- Purpose: keep rain and falling earth off a belt drive. The sides may stay open.
- Datum: the track's drive end (x), the rail's middle (y), and a support plane 282 mm above ground.
- Supports in that plane: a bracket flange, x = 90 to 505, y = −30 to 6, with M6 screws at x = 150 and 450, y = −17; and two frame tops, x = 525 to 575, at y = −98 to −128 and −264 to −294.
- A rubber catch holds the near edge at x = 550, y = −321.
- The belt and its pulleys run at y = −94 to −54, from x = 292 to 645, at least 47 mm below the plane.
- The motor, x = 280 to 380 and y = −108 to −288, is sealed and needs no cover.
- Sun heats the cover by 40 °C.
- 200 a year, with little money for tools.

A shallow tray turned upside down does this, resting with its ceiling on the bracket and both frame tops. I thermoform it in HDPE, 3.5 mm thick. One simple mould makes it, and it can't rust.

The outline follows the supports: a strip along the rail, then a wider lobe over the frame out to the catch. The corner over the sealed motor is left out. The frame tops need no more than an end at x = 604, with the rim at x = 613. But that would leave the big pulley's last 32 mm uncovered, and rain could run off the cover's edge onto it. So the outline runs on to x = 645, which takes the rim to x = 654, 9 mm past the pulley.

The walls hang 25 mm below the support plane and lean 5°, so the sheet releases from the mould. Plan corners of 22 mm and rounded edges keep it from thinning. A stepped rim, 9 mm wide, stiffens the edge. The catch hooks over the top above it.

HDPE grows: 300 mm between screws × 0.00015 × 40 = 1.8 mm. The two holes are 8 mm for M6 screws, which gives 2 mm in all.

CAD program (FreeCAD, mm):

```python
"""Drive cover."""

import math

import FreeCAD as App
import Part
from FreeCAD import Vector

COVER = [(62, 14), (62, -100), (335, -100), (466, -312), (645, -312), (645, 14)]  # the rim ends 9 past the big pulley
COVER_H = 25
COVER_T = 3.5
COVER_RIM = (9, 7)
COVER_HOLES = (150, 450)
COVER_HOLE_Y = -17


def tapered_outline(corners, radius, grow, height, lean):
    """The outline with rounded corners, grown and raised to a solid whose walls lean inwards."""
    points = [Vector(x, y, 0) for x, y in corners]
    inset = height * math.tan(math.radians(lean))
    up = Vector(0, 0, 1)
    walls, seams = [], []
    for i, corner in enumerate(points):
        before = (corner - points[i - 1]).normalize()
        after = (points[(i + 1) % len(points)] - corner).normalize()
        turn = before.cross(after)
        r = radius if turn.z > 0 else -radius  # negative in the inward corner
        n1, n2 = before.cross(up), after.cross(up)
        centre = corner - (n1 + n2) * (r / (1 + n1.dot(n2)))
        ends = [
            (centre + n * (r + grow), centre + n * (r + grow - inset) + up * height)
            for n in (n1, n2)
        ]
        seam = Part.LineSegment(*ends[0]).toShape()
        walls.append(seam.revolve(centre, turn, math.degrees(before.getAngle(after))))
        seams += ends

    for i in range(1, len(seams), 2):
        (a, a_top), (b, b_top) = seams[i], seams[(i + 1) % len(seams)]
        walls.append(Part.Face(Part.makePolygon([a, b, b_top, a_top, a])))

    caps = []
    for z in (0, height):
        edges = [
            e for wall in walls for e in wall.Edges
            if all(abs(v.Z - z) < 1e-6 for v in e.Vertexes)
        ]
        caps.append(Part.Face(Part.Wire(Part.sortEdges(edges)[0])))

    shell = Part.makeShell(walls + caps)
    shell.sewShape()
    return Part.makeSolid(shell)


def cover_form(wall):
    """The cover's outside, or what lies that wall inside it: a crown on a stepped rim, whose edge is at z = 0."""
    lean, (rim_w, rim_h) = 5, COVER_RIM
    forms = []
    for wide, high, radius in ((rim_w, rim_h, 5), (0, COVER_H + COVER_T, 8)):
        height = high - wall
        form = tapered_outline(COVER, 22, wide - wall, height, lean)
        top_edges = [e for e in form.Edges if e.BoundBox.ZMin > height / 2]
        forms.append(form.makeFillet(radius - wall, top_edges))
    rim, crown = forms
    part = rim.fuse(crown).removeSplitter()
    # the step is the only face with a wire inside another
    step = next(f for f in part.Faces if len(f.Wires) == 2)
    inner = min(step.Wires, key=lambda w: w.Length)
    return part.makeFillet(2 + wall, inner.Edges)


holes = [
    Part.makeCylinder(8 / 2, COVER_T, Vector(x, COVER_HOLE_Y, COVER_H))
    for x in COVER_HOLES
]

result = cover_form(0).cut(cover_form(COVER_T)).cut(holes)
Part.show(result)
```
